Design the outer half of a toy puppy's right front leg. Origin: the shoulder axis at the seam with the inner half; x aft, y up, z toward the dog's middle, in mm.

- Inner half: sockets 5.9 across, 1.2 deep, at (-19.5, -60.5) and (3, -61.5). Tapping screws 2.6 × 8 come through them, heads 3.2 inside the seam.
- Shoulder hub: ends at z 0 and takes a 2.6 × 8 screw from outside.
- Cap over that screw: 25 across, 3.2 thick, top at z -9.3. A pointer, 1.6 thick, reaches 24 from the axis, 12 degrees forward of straight down. Two barbed arms, 3 wide, pass fore and aft, 5.5 to 6.5 from the axis, and hook at z 0.
- Roller: 12 across, 9 wide, on a 2 × 14 pin at (-9, -67.8).
- Pawl: 2.6 wide, on a 2 × 10 pin at (-3.8, -59.3); it needs a stop at (-8.6, -57.7).

Pins and roller are centred on the seam. Only the roller may touch the floor, with the leg swung up to 15 degrees either way. The tread takes 8 N; the 620 g dog falls 850 mm. Yearly: 100,000.

Everything this half carries can be reached from the open seam or from outside, so it is one ABS moulding that parts at the seam. The wall is 2.1 mm.

The sole is an arc of 38 mm radius whose lowest point lies 72 mm under the axis. The roller reaches 73.8 mm, so it stands 1.8 mm proud, and still 0.4 mm with the leg swung 15 degrees. The sole also rises by 3 degrees toward the side, for a dog that rocks.

Bosses hold the outer ends of both pins, so the inner half traps them without glue. A web ties the roller's boss to the sole, where the 8 N and the falls come in. A small post stops the pawl.

Two screw bosses enter the inner half's sockets by 1.2 mm and locate the halves. At the shoulder a boss bears on the hub's end, with 2 mm of plastic under the screw's head. The cap sits in a 25.2 mm recess with a bed for its pointer. Its arms pass through two slots and hook under that same boss.

The part in CadQuery (millimetres):

```python
"""Right front leg, drawn as the left one and mirrored at the end. Its origin lies on the shoulder axis in the dog's middle: the finished part has its seam at z -42, and its outside toward -z."""

import math
import cadquery as cq

DRAFT = 1
PLAY = 0.1
GROOVE_WIDTH, GROOVE_DEPTH = 0.9, 0.4
BOSS_R = 2.8
PILOT_R = 1.0
CLEAR_R = 1.4
RECESS_R = 2.75
SPIGOT = 1.2
CORE_PIN_DRAFT, CORE_PIN_L = 0.6, 18  # the pins that mould the screw holes
PIN_HOLE_R = 1.03
# down, front, back, inner, outer, fullness in front, fullness at the back
ROWS = [
    (-16.5, 0, 0, 0, 0, 2, 2),
    (-16.5, -9.5, 9.5, 6, 5.5, 2.4, 2.4),
    (-9, -16.5, 16.5, 8.5, 8.5, 2.8, 2.8),
    (4, -18.5, 18.5, 8.5, 8.5, 3.2, 3.2),
    (18, -14, 11, 5.5, 7.5, 2.6, 2.6),
    (33, -18.5, 4, 6, 8, 2.6, 2.5),
    (48, -22, 5.5, 9.5, 9.5, 2.8, 2.4),
    (62, -30, 11.5, 12, 14, 2.9, 2.4),
    (78, -33, 14, 13.5, 18, 2.9, 2.4),
]
PAW = ((-27.5, 6.5, 16), (-27.5, 17, 20))
SOLE = (-9.9, 72, 38)
SCREWS = [(-19.5, -60.5), (3, -61.5)]
ROLLER = (-9, -67.8)
DISC_R, DISC_TOP = 12.5, 51.3
LEG_OUT, LEG_WALL = 42, 2.1  # the seam, from the dog's middle, and the wall
DISC_T = 3.2
POINTER = 24.5
POINTER_LEAN = 12
CATCH_FLAT = 5.45
CATCH_ARM = (1, 3)
CATCH_BARB = 0.65
SHIN_RING, SHIN_PLATE = (-3, -28.3), [(-8, -36), (-9.5, -54)]
ROLLER_R = 6
TYRE_W = 3
TYRE_ROOM = 0.7  # from a tyre to each end of the window in the sole
SOLE_CAMBER = 3  # degrees to each side; with the tyres 1.8 proud, it keeps the soles off the floor as the dog rocks
PAWL = (5.2, 8.5)
PAWL_STOP = (0.4, 10.1)
JOURNAL_R = 5.6
ROLLER_W, ROLLER_PIN_L, PAWL_PIN_L = 3 * TYRE_W, 14, 10
SECTIONS = 34


def slope(degrees):
    return math.tan(math.radians(degrees))


def halving(holds, low, high):
    """The value up to which the test holds."""
    for _ in range(24):
        middle = (low + high) / 2
        low, high = (middle, high) if holds(middle) else (low, middle)
    return low


def blend(rows, t):
    """The row at t, from 0 to 1, on the cubic curve that the rows steer."""
    spans = len(rows) - 3
    knots = [0] * 3 + [k / spans for k in range(spans + 1)] + [1] * 3
    first = min(max(int(t * spans), 0), spans - 1)
    near = list(rows[first:first + 4])
    for step in (1, 2, 3):
        for j in range(3, step - 1, -1):
            share = (t - knots[first + j]) / (knots[first + j + 4 - step] - knots[first + j])
            near[j] = [p + share * (q - p) for p, q in zip(near[j - 1], near[j])]
    return near[3]


# The skin: a smooth body down the leg, through oval sections


def spot(t, angle):
    down, front, back, inner, outer, n_front, n_back = blend(ROWS, t)
    c, s, r = math.cos(angle), math.sin(angle), 1.0
    n = n_back if c > 0 else n_front
    for _ in range(5):
        r -= (abs(r * c) ** n + (r * s) ** 2 - 1) / (n * abs(r * c) ** n / r + 2 * r * s * s)
    return cq.Vector(
        (front + back) / 2 + r * c * (back - front) / 2,
        -down,
        LEG_OUT + r * s * (outer if s > 0 else inner),
    )


def skin_normal(t, angle, step=1e-4):
    around = spot(t, angle + step) - spot(t, angle - step)
    along = spot(t + step, angle) - spot(t - step, angle)
    return around.cross(along).normalized()


def find_stations():
    """Where the sections lie: evenly along the skin, closer where it turns."""
    fine = [k / 400 for k in range(401) if sum(blend(ROWS, k / 400)[3:5]) > 1]
    quarters = [k * math.pi / 2 for k in range(4)]
    steps = [
        sum((spot(b, q) - spot(a, q)).Length + 12 * (skin_normal(b, q) - skin_normal(a, q)).Length for q in quarters)
        for a, b in zip(fine, fine[1:])
    ]
    run = [0]
    for step in steps:
        run.append(run[-1] + step)
    stations = []
    for k in range(SECTIONS):
        mark = run[-1] * k / (SECTIONS - 1)
        i = min(sum(r <= mark for r in run), len(steps)) - 1
        stations.append(fine[i] + (fine[i + 1] - fine[i]) * (mark - run[i]) / steps[i])
    return stations


STATIONS = find_stations()


def loop(points):
    """A smooth closed wire."""
    return cq.Wire.assembleEdges([cq.Edge.makeSpline(points, periodic=True, parameters=list(range(len(points) + 1)))])


def skin_body(depth):
    """The solid that lies this deep under the skin."""
    wires, count = [], 24
    for i, t in enumerate(STATIONS):
        angles = [math.radians(-90 + 360 * k / count) for k in range(count)]
        ring = [spot(t, a) - skin_normal(t, a) * depth for a in angles]
        if i in (0, len(STATIONS) - 1):
            level_y = sum(p.y for p in ring) / count
            ring = [cq.Vector(p.x, level_y, p.z) for p in ring]
        wires.append(loop(ring))
    return cq.Workplane(obj=cq.Solid.makeLoft(wires))


def level(point):
    """Under 1 inside the skin, and over 1 outside."""
    t = halving(lambda t: blend(ROWS, t)[0] < -point.y, 0.001, 0.999)
    down, front, back, inner, outer, n_front, n_back = blend(ROWS, t)
    x, z = point.x - (front + back) / 2, point.z - LEG_OUT
    across = abs(x / ((back - front) / 2)) ** (n_back if x > 0 else n_front)
    return across + (z / (outer if z > 0 else inner)) ** 2


def rise(point):
    steps = (cq.Vector(0.01, 0, 0), cq.Vector(0, 0.01, 0), cq.Vector(0, 0, 0.01))
    return cq.Vector(*((level(point + step) - level(point - step)) / 0.02 for step in steps))


def hit(start, way, depth=0.0):
    """Where a line from inside comes within this depth of the skin."""
    point = start + way * halving(lambda s: level(start + way * s) < 1, 0, 70)
    return point - way * (depth / rise(point).normalized().dot(way))


def nearest(point):
    """The point of the skin near this one, and the skin's normal there."""
    for _ in range(4):
        up = rise(point)
        point = point - up * ((level(point) - 1) / up.dot(up))
    return point, up.normalized()


def girth(centre, first, second, angles):
    """The points of the skin that a ray from the centre meets as it turns from one way toward the other."""
    centre, first, second = cq.Vector(*centre), cq.Vector(*first), cq.Vector(*second)
    return [hit(centre, first * math.cos(math.radians(a)) + second * math.sin(math.radians(a))) for a in angles]


def prism(x0, y0, x1, y1, z0, z1):
    """The oblong at z0, widening by the draft on its way to z1."""
    length, width = x1 - x0, y1 - y0
    wider = 2 * abs(z1 - z0) * slope(DRAFT)
    return (
        cq.Workplane("XY", origin=((x0 + x1) / 2, (y0 + y1) / 2, z0))
        .rect(length, width)
        .workplane(offset=z1 - z0)
        .rect(length + wider, width + wider)
        .loft(ruled=True)
    )


def peg(centre, radius, z0, z1, draft=DRAFT):
    """A round post of this radius at z0, widening by the draft on its way to z1."""
    length = abs(z1 - z0)
    base = cq.Vector(centre[0], centre[1], z0)
    way = cq.Vector(0, 0, math.copysign(1, z1 - z0))
    if draft:
        post = cq.Solid.makeCone(radius, radius + length * slope(draft), length, base, way)
    else:
        post = cq.Solid.makeCylinder(radius, length, base, way)
    return cq.Workplane(obj=post)


def rounded(points, radius):
    """A line through the points, straight with corners of this radius."""
    edges, last = [], points[0]
    for a, b, c in zip(points, points[1:], points[2:]):
        back, on = (a - b).normalized(), (c - b).normalized()
        half = back.getAngle(on) / 2
        start, end = (b + way * (radius / math.tan(half)) for way in (back, on))
        middle = b + (back + on).normalized() * (radius / math.sin(half) - radius)
        edges += [cq.Edge.makeLine(last, start), cq.Edge.makeThreePointArc(start, middle, end)]
        last = end
    return cq.Wire.assembleEdges([*edges, cq.Edge.makeLine(last, points[-1])])


def groove(points, corner=0):
    """A V-shaped panel line on the skin, through points near it: smooth, or straight with corners of this radius."""
    path = rounded(points, corner) if corner else cq.Edge.makeSpline(points)
    count = round(path.Length() / (1.2 if corner else 3)) + 2
    spots = [nearest(path.positionAt(k / count)) for k in range(count + 1)]
    on = [point for point, _ in spots]
    ribs = []
    for (point, normal), before, after in zip(spots, [on[0], *on], [*on[1:], on[-1]]):
        across = normal.cross(after - before).normalized() * GROOVE_WIDTH
        up = normal * GROOVE_DEPTH
        ribs.append([point - up, point + up + across, point + up - across])
    rails = [cq.Edge.makeSpline([rib[k] for rib in ribs], parameters=list(range(count + 1))) for k in range(3)]
    sides = [cq.Face.makeRuledSurface(rails[k - 1], rails[k]) for k in range(3)]
    ends = [cq.Face.makeFromWires(cq.Wire.makePolygon(ribs[k], close=True)) for k in (0, -1)]
    return cq.Workplane(obj=cq.Solid.makeSolid(cq.Shell.makeShell(sides + ends)))


def screw_boss(centre):
    """A boss that takes a tapping screw, standing on the seam; its tip enters the other half."""
    mouth = LEG_OUT - SPIGOT
    floor = hit(cq.Vector(*centre, LEG_OUT), cq.Vector(0, 0, 1), LEG_WALL + 0.3).z
    depth = min(floor - mouth, CORE_PIN_L)  # as deep as a core pin bears
    pilot = peg(centre, PILOT_R + 4 * slope(CORE_PIN_DRAFT), mouth, mouth + depth, -CORE_PIN_DRAFT)
    return peg(centre, BOSS_R, mouth, LEG_OUT + 70).cut(pilot)


def pin_boss(centre, radius, gap, length):
    """A boss for the end of a pin."""
    hole = peg(centre, PIN_HOLE_R, LEG_OUT + length / 2 + 2 * PLAY, LEG_OUT, CORE_PIN_DRAFT)
    return peg(centre, radius, LEG_OUT + gap + 2 * PLAY, LEG_OUT + 30).cut(hole)


def by_roller(offset):
    return ROLLER[0] + offset[0], ROLLER[1] + offset[1]


def leg_body(depth):
    """The leg with its undercut paw and its rocker sole, at this depth under the skin."""
    middle, low, radius = SOLE
    paw_levels = (-low - 3, -low + 17)
    rims = []
    for (front, back, half), y in zip(PAW, paw_levels):
        rim = []
        for k in range(16):
            c, s = math.cos(k * math.pi / 8), math.sin(k * math.pi / 8)
            rim.append(cq.Vector(
                (front + back) / 2 - ((back - front) / 2 - depth) * s,
                y,
                LEG_OUT - (half - depth) * math.copysign(abs(c) ** 0.9, c),
            ))
        rims.append(loop(rim))
    rocker = peg((middle, radius - low), radius - depth + 30 * slope(SOLE_CAMBER), LEG_OUT - 30, LEG_OUT + 30, -SOLE_CAMBER)
    tread = cq.Workplane(obj=cq.Solid.makeLoft(rims, True)).intersect(rocker)
    waste = cq.Workplane("XY").box(100, 40, 70).translate((0, paw_levels[1] - 21, LEG_OUT)).cut(tread)
    return skin_body(depth).cut(waste)


floor = DISC_TOP - DISC_T
x, y = ROLLER

# What stands in the room inside the shell: the disc's seat, the journal, the bearings
# of the roller (with a web to the sole) and of the pawl, the screw bosses and the pawl's stop
features = (
    cq.Workplane("XY")
    .add(peg((0, 0), DISC_R + 1.8, floor - 1.8, floor + 10, 20))
    .add(peg((0, 0), JOURNAL_R, LEG_OUT, floor))
    .add(pin_boss(ROLLER, 2.2, ROLLER_W / 2, ROLLER_PIN_L))
    .add(pin_boss(by_roller(PAWL), 2.1, TYRE_W / 2, PAWL_PIN_L))
    .add(prism(x - 2, y - ROLLER_R, x + 2, y - 1.4, LEG_OUT + ROLLER_W / 2 + 3 * PLAY, LEG_OUT + 30))
    .add(screw_boss(SCREWS[0]))
    .add(screw_boss(SCREWS[1]))
    .add(peg(by_roller(PAWL_STOP), 1.1, LEG_OUT - TYRE_W / 2, LEG_OUT + 30))
)

# The room inside the shell with all that lies past its seam
core = (
    cq.Workplane("XY")
    .box(400, 400, 200, centered=(True, True, False))
    .translate((0, 0, LEG_OUT - 200))
    .union(leg_body(LEG_WALL))
    .cut(features)
)

# The window in the sole, and the slots for the disc's catches
window = prism(
    x - ROLLER_R - TYRE_ROOM, y - 10, x + ROLLER_R + TYRE_ROOM, y - 0.5,
    LEG_OUT + ROLLER_W / 2 + 2 * PLAY, LEG_OUT - 1,
)
half = CATCH_ARM[1] / 2 + 0.35
catch_end = CATCH_FLAT + CATCH_ARM[0] + CATCH_BARB + 0.3
notches = (
    cq.Workplane("XY")
    .add(window)
    .add(prism(CATCH_FLAT, -half, catch_end, half, floor + 0.2, LEG_OUT - 1))
    .add(prism(-catch_end, -half, -CATCH_FLAT, half, floor + 0.2, LEG_OUT - 1))
)

# The disc's pointer, with play all round
pointer_z = DISC_TOP - DISC_T / 2 - PLAY
pointer_tip = (
    cq.Workplane("XY", origin=(0, -POINTER + 1.4 + 0.38, pointer_z))
    .circle(1.45 + PLAY)
    .extrude(5)
)
disc_pointer = (
    cq.Workplane("XY", origin=(0, 0, pointer_z))
    .polyline([(-4.6, -DISC_R + 2), (-1.4, -POINTER + 1.4), (1.4, -POINTER + 1.4), (4.6, -DISC_R + 2)])
    .close()
    .offset2D(PLAY)
    .extrude(5)
    .union(pointer_tip)
    .rotate((0, 0, 0), (0, 0, 1), -POINTER_LEAN)
)

# takes the disc, and under it the screw that holds the leg on its hub
seat = (
    peg((0, 0), DISC_R + PLAY, floor, floor + 10, 1)
    .union(peg((0, 0), RECESS_R, LEG_OUT + 2, floor + 1))
    .union(peg((0, 0), CLEAR_R, LEG_OUT - 1, floor, 0))
    .union(disc_pointer)
)

# Panel lines round the shin
out = (0, 0, 1)
top, bottom = (girth((*at, LEG_OUT), (-1, 0.1, 0), out, (-8, 45, 90)) for at in SHIN_PLATE)
shin_ring = groove(girth((*SHIN_RING, LEG_OUT), (1, -0.16, 0), out, range(-10, 191, 25)))
shin_plate = groove([*top, *bottom[::-1]], 2.5)
recesses = cq.Workplane("XY").add(seat).add(shin_ring).add(shin_plate)

left_front_leg = leg_body(0).cut(core).cut(notches).cut(recesses)

result = left_front_leg.mirror("XY")
```
